Stator packs for a two-phase, 200-step motor leave the stacking press as 128 sheets of 0.5 mm, and this sheet ends each pack: it must hold to its neighbour on one side and to nothing on the other. The neighbour has eight pegs, 2.02 mm across and 0.3 mm high, 41 mm from the axis, the first at 22.5 degrees from the vertical and then every 45. Inside turns a 52 mm rotor with 50 teeth, 1.2 mm wide, at an air gap of 0.1 mm; detent torque should stay under 0.25 N m. Each of eight poles carries 30 turns of 0.83 mm wire over 0.95 mm of insulation, laid by a needle from the bore. The frame is 86 mm square with 14 mm of each corner kept free, M4 tie screws pass at x 24.5, y 38 and its quarter turns or the mirror image, and weld seams on the sides may not stand proud. Yearly need: 20,000.

A sheet that parts two packs can't have pegs of its own. It has eight 2 mm holes, pierced through, which grip the neighbour's pegs by 0.02 mm; the pegs end 0.2 mm below its far face.

It still works magnetically, so it has the full stator profile in 0.5 mm M400-50A. Eight poles stand 45 degrees apart, a quarter tooth off the rotor's 7.2 degree pitch from one to the next. Each has six teeth at 7 degrees, near enough to 7.2 for torque and far enough off to keep the detent low.

The necks are 10 mm wide and the yoke 6 mm, because they carry the magnets' and the coil's flux together. Slot mouths of 3.2 mm let the needle through. Of the eight 4.5 mm holes, four pass the tie screws and four take the welding jig's pins. Shallow grooves, 0.4 mm deep, keep the weld seams below the sides.

The model, in FreeCAD:

```python
"""Stator end lamination."""

import math
import FreeCAD as App
import Part
from FreeCAD import Vector

FRAME = 86
SHEET = 0.5
FLUTE = 14  # depth of the corner flutes that clear the mounting bolts
FLUTE_R = 5
LOBE_R = 4
SEAM_AT = 17.5  # weld grooves, either side of each flat's middle
SEAM_R = 2
SEAM_DEPTH = 0.4
TIE_SIDE = 24.5
TIE_OUT = 38
TIE_HOLE = 4.5
POLES = 8
BORE = 52.2
POLE_TEETH = 6
POLE_PITCH = 7  # degrees: near the rotor's 7.2 for torque, off it for a detent under 0.25 N m
POLE_TOOTH = 0.41 * POLE_PITCH
POLE_GROOVE = 1.3
POLE_GROOVE_ROOT = 0.8
NECK = 10  # neck and shoe carry the magnet's and the coil's flux together
YOKE = 37  # half across the flats of the yoke's inside
SHOE_BACK = 29.3  # from the axis to a slot's base
SLOT_TOP = 37.75  # from the axis to a slot's top, behind which the terminals stand
SLOT_R = 1
PEG_D = 2
STATOR_PEG_PCD = 82

ORIGIN = Vector(0, 0, 0)
AXIS = Vector(0, 0, 1)


def tan(degrees):
    return math.tan(math.radians(degrees))


def turned(point, degrees):
    c, s = math.cos(math.radians(degrees)), math.sin(math.radians(degrees))
    return (point[0] * c - point[1] * s, point[0] * s + point[1] * c)


def pinwheel(x, y):
    return [turned((x, y), 90 * k) for k in range(4)]


def both_sides(half):
    """A point list on +x, and its mirror image."""
    return half + [(-x, y) for x, y in reversed(half) if abs(x) > 1e-6]


def prism(points):
    """A closed outline, as thick as the sheet."""
    corners = [Vector(x, y, 0) for x, y in points]
    return Part.Face(Part.makePolygon(corners + corners[:1])).extrude(Vector(0, 0, SHEET))


def cylinders(places, radius):
    return [Part.makeCylinder(radius, SHEET, Vector(x, y, 0)) for x, y in places]


def upright_edges(shape):
    """The edges through the sheet's thickness, nearest to the axis first."""
    edges = [e for e in shape.Edges if e.BoundBox.ZLength > SHEET / 2]
    return sorted(edges, key=lambda e: math.hypot(e.CenterOfMass.x, e.CenterOfMass.y))


def body():
    """The square with fluted corners that the stack and both caps share."""
    inner, outer = FRAME / 2 - FLUTE, FRAME / 2
    points = []
    for k in range(4):
        points += [turned(p, 90 * k) for p in ((outer, -inner), (outer, inner), (inner, inner))]
    shape = prism(points)
    shape = shape.makeFillet(FLUTE_R, upright_edges(shape)[:4])
    return shape.makeFillet(LOBE_R, upright_edges(shape)[-8:])


def slot_corners():
    """Half of the winding slot on +y, between the necks of two poles: at the shoe, at the yoke, and at its top."""
    half = 180 / POLES
    cos = math.cos(math.radians(half))
    side = NECK / 2
    foot, shoulder = SHOE_BACK / cos - side * tan(half), (SLOT_TOP / cos - YOKE) / tan(half)
    return [turned(corner, -half) for corner in ((-side, foot), (-side, YOKE), (-shoulder, YOKE))]


def groove(radius, degrees, depth, root, past=0.2):
    """The gap between two teeth on +y: so many degrees wide at the radius, and root wide at radius + depth."""
    x, y = turned((0, radius), -degrees / 2)
    return both_sides([(x + (x - root / 2) * past, y - depth * past), (root / 2, radius + depth)])


STACK_HOLES = pinwheel(TIE_SIDE, TIE_OUT) + pinwheel(-TIE_SIDE, TIE_OUT)  # four for the screws, four for the welding jig's pins
SLOT_MOUTH = BORE * math.sin(math.radians(360 / POLES - (POLE_TEETH - 1) * POLE_PITCH - POLE_TOOTH) / 2)
POLE_GROOVES = [POLE_PITCH * (k + 1 - POLE_TEETH / 2) for k in range(POLE_TEETH - 1)]  # degrees from a pole's middle
STATOR_PEG_PLACES = [turned((0, STATOR_PEG_PCD / 2), 360 / POLES * (k + 0.5)) for k in range(POLES)]

sheet = body().cut(Part.makeCylinder(BORE / 2, SHEET))

# winding slots, open to the bore
slot = prism(both_sides(slot_corners()))
slot = slot.makeFillet(SLOT_R, upright_edges(slot))
mouth_start = BORE / 2 - 1
mouth = Part.makeBox(SLOT_MOUTH, SHOE_BACK + SLOT_R - mouth_start, SHEET, Vector(-SLOT_MOUTH / 2, mouth_start, 0))
slot = slot.fuse(mouth).removeSplitter()
sheet = sheet.cut([slot.rotated(ORIGIN, AXIS, 360 / POLES * (k + 0.5)) for k in range(POLES)])

# grooves between the poles' teeth
gap = prism(groove(BORE / 2, POLE_PITCH - POLE_TOOTH, POLE_GROOVE, POLE_GROOVE_ROOT))
sheet = sheet.cut([gap.rotated(ORIGIN, AXIS, 360 / POLES * k + angle) for k in range(POLES) for angle in POLE_GROOVES])

# holes and weld grooves
seam_out = FRAME / 2 + SEAM_R - SEAM_DEPTH
sheet = sheet.cut(
    cylinders(STACK_HOLES, TIE_HOLE / 2)
    + cylinders(pinwheel(SEAM_AT, seam_out) + pinwheel(-SEAM_AT, seam_out), SEAM_R)
    + cylinders(STATOR_PEG_PLACES, PEG_D / 2)
)

result = sheet.removeSplitter()
Part.show(result)
```
